- Inner head of a toy robot. It turns on the neck and carries a helmet that shows the face.
- Datum: the neck's axis, at the plane the head stands on.
- Neck post: 4.8 mm across up to 1.4 mm, then 4.68 mm, narrowing to 4.60 mm at 5.5 mm; top at 5.8 mm.
- Helmet: a round room, 7.3 mm across at the datum and 7.14 mm at 7.6 mm, where its ceiling lies. Above that a square socket, 4.77 mm wide, takes a stud up to 1.7 mm high.
- The helmet must turn with the head, not on it.
- A child turns the head with two fingers; it stays put, and lifts off with a few newtons.
- Fits to ±0.01 mm. 100,000 a year.

The helmet should stay on while the head turns, so the neck needs a weaker grip than the stud above. A closed skirt round the post would grip like any brick. I cut it with four slits, 1.6 mm wide and 3.2 mm high, into four springs about 1.1 mm thick.

The bore there is 4.74 mm, so the springs pinch the post's 4.8 mm foot by 0.06 mm. I estimate that the head turns at 10 N mm and lifts off at 4 N, both to be tested. Further up, the bore runs close round the slimmer part of the post and keeps the head upright. It is 6.5 mm deep, clear of the post's end.

Outside, the head is 7.0 mm across and 7.6 mm high, so the springs can move inside the helmet. A standard stud on top holds the helmet. ABS is springy enough for so small a deflection. Blades on the mould's core form the slits.

CAD program (build123d, mm):

```python
"""Head."""

import math
from functools import cache
from build123d import *

PITCH = 8.0
PLATE = 3.2
STUD = 4.8
GRIP = 0.03  # by which a socket is smaller than its stud: a 1 x 2 plate parts at 16 N, a 2 x 4 at about 35 N
SOCKET = STUD - GRIP  # the circle that the walls leave for a stud
STUD_HIGH = 1.7
STUD_LEAD = 0.3
ROOF = 1.1
ROOM = PLATE - ROOF
DIMPLE, DIMPLE_END, DIMPLE_DEEP = 3.0, 2.6, 1.5  # under each stud, against sink marks
DRAFT = 0.6  # on walls higher than a plate, which are square on the product
LEAN = math.tan(math.radians(DRAFT))
PIT, PIT_DEEP = 2.2, 0.3
HEAD = 7.0
HEAD_HIGH = 7.6
NECK_SLITS, NECK_SLIT, NECK_SLIT_HIGH, NECK_SLIT_ROUND = 4, 1.6, 3.2, 0.7
NECK_PINCH = 0.06  # by which the post is larger than the head's springs: a pull of 4 N lifts the head off
HEAD_FLATS = 6.6  # across the flats in which the slits lie
ON_BASE = (Align.CENTER, Align.CENTER, Align.MIN)


@cache
def stud():
    with BuildPart() as part:
        Cylinder(STUD / 2, STUD_HIGH, align=ON_BASE)
        chamfer(part.edges().sort_by(Axis.Z)[-1], STUD_LEAD)
    return part.part


def gate_stud(nx, ny, high=PLATE):
    """The top of the corner stud that takes the gate."""
    return (-(nx - 1) * PITCH / 2, (ny - 1) * PITCH / 2, high + STUD_HIGH)


def pit(at, facing=(0, 0, 1)):
    """Room for the scar of a pin gate, at that point of a face."""
    with BuildPart() as part:
        with Locations(Plane(at, z_dir=facing)):
            Cylinder(PIT / 2, 2 * PIT_DEEP)
    return part.part


@cache
def head_outside(high=HEAD_HIGH):
    with BuildPart() as part:
        Cone(HEAD / 2, HEAD / 2 - high * LEAN, high, align=ON_BASE)
        with BuildSketch():
            Rectangle(HEAD_FLATS, HEAD_FLATS, rotation=180 / NECK_SLITS)
        extrude(amount=high, taper=DRAFT, mode=Mode.INTERSECT)
    return part.part


@cache
def make_head():
    """The figure head that wears the helmet. Its skirt is slit into four springs, so that it turns lightly on its post."""
    deep, bore = HEAD_HIGH - ROOF, (STUD - NECK_PINCH) / 2
    with BuildPart() as part:
        add(head_outside())
        with BuildSketch(Plane.XZ):
            Polygon((0, 0), (bore, 0), (bore, ROOM), (bore - deep * LEAN, deep), (0, deep), align=None)
        revolve(axis=Axis.Z, mode=Mode.SUBTRACT)
        with BuildPart(mode=Mode.PRIVATE) as slit:
            with BuildSketch():
                Rectangle(SOCKET, NECK_SLIT)
            extrude(amount=NECK_SLIT_HIGH, taper=DRAFT)
            fillet(slit.edges().group_by(Axis.Z)[-1].filter_by(Axis.X), NECK_SLIT_ROUND)
        with PolarLocations(HEAD / 2, NECK_SLITS, 180 / NECK_SLITS):
            add(slit.part, mode=Mode.SUBTRACT)
        with Locations((0, 0, HEAD_HIGH)):
            add(stud())
        add(pit(gate_stud(1, 1, HEAD_HIGH)), mode=Mode.SUBTRACT)
        with Locations((0, 0, deep)):
            Cone(DIMPLE / 2, DIMPLE_END / 2, DIMPLE_DEEP, align=ON_BASE, mode=Mode.SUBTRACT)
    return part.part


result = make_head()
```
